The encoder at the back of a tightening spindle's motor needs a cover against oil mist and knocks, which also holds the encoder's lead. From the motor's rear face and axis: a round register of 30.96 mm stands 2 mm high, the encoder reaches 19 mm back and 15 mm out, and M2.5 screws can pass into the motor at two opposite corners, 15.5 mm across from the axis: 10 mm below it on the lead's side and 10 mm above it on the other. The lead is 6 mm thick and runs forward along the motor's side. It comes with a plug 10 × 2.5 mm that must pass through the cover, and with a rubber grommet, 10.5 mm across with a 12.4 mm flange 2 mm thick, under a clamp plate with two M2 screws 18 mm apart. Neighbouring spindles leave 22 mm above and below the axis. 400 covers a year, without a mould.

Without a mould, and with a slanted face to drill and tap, the cap is milled from 6061 and black anodised.

Its round room is 31 mm across and 23 mm deep. It fits over the motor's register and leaves 4 mm behind the encoder, under a 5 mm roof. The body is 38 mm round, with ears on one side and a wing on the other that give the two long M2.5 screws their metal. Their heads are sunk 4 mm.

The lead leaves through the wing. Its face looks outward and 35° forward, so the lead starts toward the motor's side without a sharp bend. The hole is 10.5 mm: the plug measures √(10² + 2.5²) = 10.3 mm across its corners and just passes. A 13 mm seat, 1.6 mm deep, takes the grommet's flange, and two M2 threads hold the clamp plate.

The part in build123d (millimetres):

```python
"""Encoder cap. Z runs back from the motor's rear face, on its axis; -Y is up, and the lead leaves on the -X side."""

import math
from collections import namedtuple
from build123d import *

Tapped = namedtuple("Tapped", "spots size depth through", defaults=[False])
Cleared = namedtuple("Cleared", "spots size depth sunk", defaults=[0])
Step = namedtuple("Step", "d depth lead_in", defaults=[0])  # one diameter of a bore, measured from its mouth


def four(x, y):
    return [(x, y), (-x, y), (-x, -y), (x, -y)]


PITCH = {2: 0.4, 2.5: 0.45, 3: 0.5, 4: 0.7, 5: 0.8, 10: 1}  # ISO metric; M10 is fine
CLEARANCE = {2: 2.4, 2.5: 2.9, 3: 3.4, 4: 4.5}
HEAD_ROOM = {2.5: 5, 3: 6}  # 0.5 over the head, more than the hole leaves the shank
DRILL_POINT = 140
LEAD_IN = 0.4
BODY = 38
HALF = BODY / 2
REAR_SHIELD_T = 6
CAP_L = 28
FRAME_TAPS = Tapped(four(15.5, 10), 2.5, 6)  # threads in the motor; the cap's screws use two of the four
CAP_ROOM = Step(31, 23, LEAD_IN)
REAR_SHIELD_PASSES = Cleared(FRAME_TAPS.spots[1::2], 2.5, REAR_SHIELD_T)
EAR_HALF, EAR_R, EAR_BLEND, CAP_EDGE = 13.5, 1.5, 5.5, 0.5
WING_ROOT, WING_TIP, WING_REAR, WING_ANGLE = 20.5, 29.5, 24, 35
WING_Z = (WING_TIP - WING_ROOT) / math.tan(math.radians(WING_ANGLE))
WING_OUT = (-math.cos(math.radians(WING_ANGLE)), 0, -math.sin(math.radians(WING_ANGLE)))
WING_FACE = Plane((-(WING_ROOT + WING_TIP) / 2, 0, WING_Z / 2), x_dir=(0, 1, 0), z_dir=WING_OUT)
WING_WAY, GROMMET_SEAT = (10.5, 14), Step(13, 1.6)  # the lead's board plug passes
CAP_HOLES = Cleared(REAR_SHIELD_PASSES.spots, 2.5, CAP_L, 4)
CLAMP_TAPS = Tapped([(9, 0), (-9, 0)], 2, 4.2)


def front(z):
    return Plane((0, 0, z), x_dir=(1, 0, 0), z_dir=(0, 0, -1))


def rear(z):
    return Plane.XY.offset(z)


def outline_sketch(corners, plane=Plane.XY):
    """A polygon of corners (x, y) or (x, y, radius), counter-clockwise."""
    with BuildSketch(plane) as sketch:
        Polygon(*[c[:2] for c in corners], align=None)
        for x, y, radius in (c for c in corners if len(c) == 3):
            fillet(sketch.vertices().sort_by_distance((x, y, 0))[0], radius)
    return sketch.sketch


def point_length(d):
    return d / 2 / math.tan(math.radians(DRILL_POINT / 2))


def core_depth(holes):
    """How deep the tap drill's full diameter goes."""
    return holes.depth + 2 * PITCH[holes.size]


def sink(plane, spots, outline):
    """Cuts a round hole of the half outline (radius, depth) at each spot of a face."""
    with BuildPart(mode=Mode.PRIVATE) as cutter:
        with BuildSketch(Plane.XZ):
            Polygon((0, 0), *((r, -depth) for r, depth in outline), *([(0, -outline[-1][1])] if outline[-1][0] else []), align=None)
        revolve(axis=Axis.Z)
    with Locations(*(plane.location * Pos(*spot) for spot in spots)):
        add(cutter.part, mode=Mode.SUBTRACT)


def drill(plane, spots, d, depth):
    sink(plane, spots, [(d / 2, 0), (d / 2, depth), (0, depth + point_length(d))])


def tap(plane, holes):
    sink(plane, holes.spots, [(holes.size / 2, 0), (holes.size / 2, holes.depth)])
    if not holes.through:
        drill(plane, holes.spots, holes.size - PITCH[holes.size], core_depth(holes))


def clear(plane, holes):
    counterbore = [Step(HEAD_ROOM[holes.size], holes.sunk)] if holes.sunk else []
    bore(plane, [*counterbore, Step(CLEARANCE[holes.size], holes.depth)], holes.spots)


def bore(plane, steps, spots=((0, 0),)):
    outline, mouth = [], 0
    for d, depth, lead_in in steps:
        outline += [(d / 2 + lead_in, mouth)] * bool(lead_in) + [(d / 2, mouth + lead_in), (d / 2, depth)]
        mouth = depth
    sink(plane, spots, outline)


def cap_section(radius=HALF, ears=HALF):
    """A round body between the screw ears on one side and the cable wing on the other."""
    with BuildSketch() as section:
        add(outline_sketch([(ears, -EAR_HALF, EAR_R), (ears, EAR_HALF, EAR_R), (-WING_TIP, EAR_HALF), (-WING_TIP, -EAR_HALF)]))
        with BuildSketch():
            Circle(radius)
            Rectangle(BODY - 2 * EAR_R, 2 * BODY, mode=Mode.INTERSECT)
        fillet([v for v in section.vertices() if abs(math.hypot(v.X, v.Y) - radius) < 0.01], EAR_BLEND)
    return section.sketch


with BuildPart() as cap:
    extrude(cap_section(), CAP_L)
    chamfer(cap.edges().group_by(Axis.Z)[-1], CAP_EDGE)
    with BuildSketch(Plane.XZ):
        Polygon((-WING_ROOT, 0), (-WING_TIP, WING_Z), (-WING_REAR, CAP_L), (-BODY, CAP_L), (-BODY, 0), align=None)
    extrude(amount=HALF, both=True, mode=Mode.SUBTRACT)
    bore(front(0), [CAP_ROOM])
    clear(rear(CAP_L), CAP_HOLES)
    drill(WING_FACE, [(0, 0)], *WING_WAY)
    bore(WING_FACE, [GROMMET_SEAT])
    tap(WING_FACE, CLAMP_TAPS)

result = cap.part
```
